Hose water must stay out of a motor's terminal box (IP55), and this gasket seals the joint under its lid. An electrician may open and reclose the lid on site.

Measure from the centre of the box's top. The box is 78 x 67 mm outside with 5 mm corner radii, and its rim is at least 3 mm wide. The lid is cast aluminium, only 2 mm thick at its edge. Its underside has a hollow of 71 x 60 mm, which steps in at each corner to x = ±25, y = ±19.5, with a 7 mm radius there.

Four round pads on the lid, at x = ±32, y = ±26.5, surround the screws and carry the earth connection to the box. They are 1.3 mm high, 7 mm across at the tip and 7.2 mm at the root. The lid screws are M4 x 12 with pan heads, in 4.5 mm holes with no washers. Each enters a boss in the box, whose top reaches only 4.2 mm from the screw's centre toward the inside. Both sealing faces are left as cast. Yearly need: 5,000.

The pads fix the gap at 1.3 mm, so the gasket's thickness alone decides how far it is squeezed. I take 2 mm sheet, which is pressed down by 0.7 mm, or 35 %. That should seal two as-cast faces, to be tested. Solid rubber would need far more force for the same squeeze and could bow a 2 mm lid edge between screws 64 mm apart. Closed-cell foam yields easily, and its cells do not soak up water.

A steel-rule die cuts it from sheet in one piece, so the ring has no joint.

The outside follows the box, 78 x 67 mm. The opening follows the lid's hollow, which leaves a band 3.5 mm wide along the sides. That covers the rim, where it is 3 mm wide, with 0.5 mm to spare. The corners widen to take four 7.6 mm holes. These slip over the pads, locate the gasket and keep foam out of the earth contact.

The screw holes are not sealed as drawn, and the gasket alone cannot seal them. On the inner side of each hole the foam rests on only 0.4 mm of the box's boss (4.2 - 3.8 mm), too little to hold back water that gets under a screw's head. So before this is made, the lid's designer must put an M4 bonded seal (a steel washer with a rubber lip), 7.2 mm across and 1 mm thick, under the head of each lid screw, to stop the water there. That leaves 12 - 1 - 2 - 1.3 = 7.7 mm of thread in the box, which is enough, and the pads still carry the earth connection. An electrician who opens the lid must put all four seals back with the screws.

CAD program (build123d, mm):

```python
"""Lid gasket."""

from build123d import *

BOX = (78, 67)
BOX_R = 5
FOAM_T = 2
STOP_HOLE = 7.6
LID_SCREWS = [(u, v) for u in (-32, 32) for v in (-26.5, 26.5)]
LID_HOLLOW = 3.5


def both_sides(half):
    return [*half, *[(u, -v, *r) for u, v, *r in reversed(half) if v]]


def outline(corners):
    """A face through (u, v) or (u, v, radius)."""
    points = [corner[:2] for corner in corners]
    clockwise = sum(a[0] * b[1] - a[1] * b[0] for a, b in zip(points, points[1:] + points[:1])) < 0
    with BuildSketch() as face:
        Polygon(*points[::-1 if clockwise else 1], align=None)
        for u, v, *radius in corners:
            if radius:
                fillet(face.vertices().sort_by_distance((u, v, 0))[0], *radius)
    return face.sketch


def lid_crown(inset):
    """The plan of the lid's raised middle, which leaves the corners to the screws."""
    u, v = BOX[0] / 2 - inset, BOX[1] / 2 - inset
    du, dv = LID_SCREWS[-1][0] - 3.5 - inset, LID_SCREWS[-1][1] - 3.5 - inset
    quarter = [(u, dv, 2), (du, dv, 3.5 + inset), (du, v, 2)]
    return both_sides(quarter + [(-a, b, r) for a, b, r in reversed(quarter)])


with BuildPart() as gasket:
    with BuildSketch():
        RectangleRounded(*BOX, BOX_R)
        add(outline(lid_crown(LID_HOLLOW)), mode=Mode.SUBTRACT)
        with Locations(*LID_SCREWS):
            Circle(STOP_HOLE / 2, mode=Mode.SUBTRACT)
    extrude(amount=FOAM_T)

result = gasket.part
```
